The wrist of a palletizing robot straddles the arm's tip with two cheeks and hangs there on a hollow-ended axle. At each cheek the axle has a collar, and this part must hold the collar tight so that the wrist can't shift sideways.

From the cheek's outer face inward:
- recess 52 mm across and 11.8 deep, with a flat floor;
- collar 50 mm across and 9 thick, lying on that floor;
- six M5 threads on a 63 mm circle; the cheek's boss is 75 mm across.

Sideways force: up to 1 kN, when the turning arm hits its stop. There must be no play after tightening, whatever the tolerances. Dust must stay out of the recess. There is one at each side, so 600 a year.

To clamp without play, the cap has to touch the collar before it touches the cheek. The collar leaves 2.8 mm of the recess free. I make the spigot 3 mm long, so 0.2 mm stays open under the flange and the six M5 screws press on the collar alone. Their combined preload is many times the 1 kN.

General tolerances are too wide for the 0.2 mm. With them the recess's depth and the collar's thickness may each be off by 0.2 and the spigot's length by 0.1, 0.5 in all, which could leave the collar 0.3 mm of play. So I tolerance the spigot's length to 3 ±0.05, and ask the wrist's designer for recesses 11.8 ±0.05 deep and the axle's designer for collars 9 ±0.05 thick: that is 0.15 in all, and at least 0.05 mm stays open.

It is a plain round piece, turned from C45 and blackened. The spigot fits the 52 mm recess with 0.05 of play and is hollowed to 42. After the chamfers, that leaves a band 3 mm wide that bears near the collar's edge, close to the screws, which keeps the bending in the flange small. The flange is 7 thick and 74 across, just inside the boss. The middle is closed, so the cap also covers the axle's end. Metal alone doesn't keep dust out of the recess: the 0.2 mm gap is open all round, and the spigot's play behind it lets through grains of up to 0.05 mm. So a bead of silicone sealant, laid on the cheek round the recess's mouth just before the cap goes on, fills the gap. It is of the neutral-curing kind, since the acid kind attacks steel. It stays clear of the collar, on which the spigot must bear metal to metal.

The part in CadQuery (millimetres):

```python
"""Wrist cap."""

import cadquery as cq

LEAD_IN = 0.5
CLEAR = {3: 3.4, 4: 4.5, 5: 5.5, 6: 6.6, 8: 9, 10: 11, 16: 18}

CAP_T = 7
WRIST_RECESS = 52
WRIST_CAP_REACH = 3  # within 0.05 either way, so that the spigot meets the collar first; sealant fills the gap left under the flange


def bearing_cap(d, seat, reach, hollow):
    """A cap with a hollow spigot; z runs out from under its flange."""
    flange = cq.Workplane("XY").circle(d / 2).extrude(CAP_T).edges("%CIRCLE").chamfer(LEAD_IN)
    spigot = (
        cq.Workplane("XY", origin=(0, 0, -reach))
        .circle((seat - 0.05) / 2)
        .circle(hollow / 2)
        .extrude(reach)
        .faces("<Z")
        .edges()
        .chamfer(LEAD_IN)
    )
    return flange.union(spigot)


result = (
    bearing_cap(74, WRIST_RECESS, WRIST_CAP_REACH, 42)
    .faces(">Z")
    .workplane(origin=(0, 0, CAP_T))
    .polarArray(63 / 2, 0, 360, 6)
    .hole(CLEAR[5], CAP_T)
)
```
